Design the left wing of a small wooden swan that flaps, driven by a wire link from below. The datum is the hinge axis, level and lengthwise.
- A brass tab, 5 wide and 2.5 thick, ends 1.3 mm outboard of the axis; the wing must straddle it.
- The hinge pin is 0.8 mm and is glued into the wing.
- The link hangs from an eye of 0.6 mm wire, which goes down through the wing 9 mm outboard of the axis.
- The swan's flank is 2.4 mm inboard of the axis. The wing swings from 40 degrees up to 62 down without touching it.
- The tip may reach 71 mm from the axis.
- Keep it near 2 g, as the link and a tiny motor carry it.
- When pressed with 0.5 N at the tip, it rests on a stop 4.3 mm from the axis.
- It should read as a swan's wing; 400 a year.

Weight and looks both ask for a thin, crowned blade. I rout it from walnut, from both faces. It is 3 mm thick at the root and 3.3 at most, and its edges thin to 1.5 mm or less from 25 mm outward. The chord grows from 16 mm to 23, and the tip, 63 mm out, is swept back by 10. That comes to about 2.9 cm³, or 2 g.

The root is forked by a slot 5.3 mm wide and 3 deep beyond the axis, whose corners keep the cutter's radius. The pin's hole is 0.85 mm and leaves 1.07 mm of wood above and below, so the pin is a slip fit for glue and doesn't wedge the fork.

Inboard of the axis the heel is 1.5 mm long with 0.8 mm rounded corners. It swings within 1.8 mm, clear of the flank. At the stop, 0.5 × 59 = 29 N mm bends the root to little more than 1 MPa.

The part in build123d (millimetres):

```python
"""Left wing."""

import math
from bisect import bisect
from functools import cache
from build123d import *

HINGE_PIN_HOLE = 0.85
ROOT_W, ROOT_T, ROOT_HEEL, ROOT_R = 16, 3, 1.5, 0.8
FORK_W, FORK_DEPTH, FORK_R = 5.3, 3, 0.55  # the corners keep the cutter's radius
WING_ROWS = [  # along the span, leading edge, trailing edge, underside, top, height of the leading and of the trailing edge
    (3.5, -8, 7.5, -1.5, 1.5, 3, 3),
    (6, -8.1, 7.6, -1.5, 1.5, 3, 2.3),
    (10, -8.4, 7.8, -1.5, 1.5, 2.8, 1.7),
    (15, -9.2, 8.6, -1.5, 1.6, 2.4, 1.4),
    (21, -10.2, 10.3, -1.5, 1.7, 1.8, 1.3),
    (25, -10.4, 11.8, -1.5, 1.8, 1.5, 1.3),
    (30, -9.5, 13.4, -1.5, 1.8, 1.4, 1.3),
    (38, -6.8, 14.8, -1.4, 1.8, 1.4, 1.3),
    (45, -3.5, 14.9, -1.3, 1.7, 1.3, 1.3),
    (51, 0, 14.3, -1.1, 1.5, 1.3, 1.2),
    (57, 4.4, 13, -0.9, 1.1, 1.2, 1.2),
    (61, 7.8, 11.7, -0.7, 0.7, 1.1, 1.1),
    (63, 9.8, 10.6, -0.5, 0.5, 1, 1),
]
CROWN_FULLNESS = 2.6
EYE_Y = 9
EYE_HOLE = 0.65


def faired(rows, count):
    """Rows at fine steps, closer toward both ends, on smooth curves through the given ones."""
    at = [r[0] for r in rows]
    rates = [[(v - u) / (b[0] - a[0]) for u, v in zip(a, b)] for a, b in zip(rows, rows[1:])]
    slopes = [rates[0], *([2 * p * q / (p + q) if p * q > 0 else 0 for p, q in zip(a, b)] for a, b in zip(rates, rates[1:])), rates[-1]]
    out = []
    for i in range(count):
        f = i / (count - 1)
        s = at[0] + (at[-1] - at[0]) * (f - 0.11 * math.sin(2 * math.pi * f))
        k = min(max(bisect(at, s) - 1, 0), len(rows) - 2)
        h = at[k + 1] - at[k]
        t = (s - at[k]) / h
        out.append([(1 + 2 * t) * (1 - t) ** 2 * a + t * (1 - t) ** 2 * h * p + t * t * (3 - 2 * t) * b + t * t * (t - 1) * h * q for a, b, p, q in zip(rows[k], rows[k + 1], slopes[k], slopes[k + 1])])
    return out


def wing_section(y, lead, trail, under, top, lead_edge, trail_edge):
    """Two crowned faces between the narrow lands of the edges."""
    skins = []
    for side, crown in ((1, top), (-1, under)):
        points = []
        for k in range(9):
            u = k / 4 - 1
            land = side * (lead_edge if u < 0 else trail_edge) / 2
            points.append(Vector((lead + trail) / 2 + u * (trail - lead) / 2, y, crown + (land - crown) * abs(u) ** CROWN_FULLNESS))
        skins.append(Edge.make_spline(points[::side], parameters=list(range(9))))
    upper, lower = skins
    return Face(Wire([upper, Edge.make_line(upper @ 1, lower @ 0), lower, Edge.make_line(lower @ 1, upper @ 0)]))


@cache
def make_right_wing():
    with BuildPart() as wing:
        with Locations((0, -ROOT_HEEL, 0)):
            Box(ROOT_W, ROOT_HEEL + WING_ROWS[0][0], ROOT_T, align=(Align.CENTER, Align.MIN, Align.CENTER))
        fillet(wing.edges().filter_by(Axis.X).group_by(Axis.Y)[0], ROOT_R)
        loft([wing_section(*row) for row in faired(WING_ROWS, 30)])
        with BuildSketch():
            RectangleRounded(FORK_W, 2 * FORK_DEPTH, FORK_R)
        extrude(amount=ROOT_T, both=True, mode=Mode.SUBTRACT)
        with BuildSketch(Plane.YZ):
            Circle(HINGE_PIN_HOLE / 2)
        extrude(amount=ROOT_W, both=True, mode=Mode.SUBTRACT)
        with Locations((0, EYE_Y)):
            Hole(EYE_HOLE / 2)
    return wing.part


with BuildPart() as wing:
    add(mirror(make_right_wing(), Plane.XZ, mode=Mode.PRIVATE))

result = wing.part
```
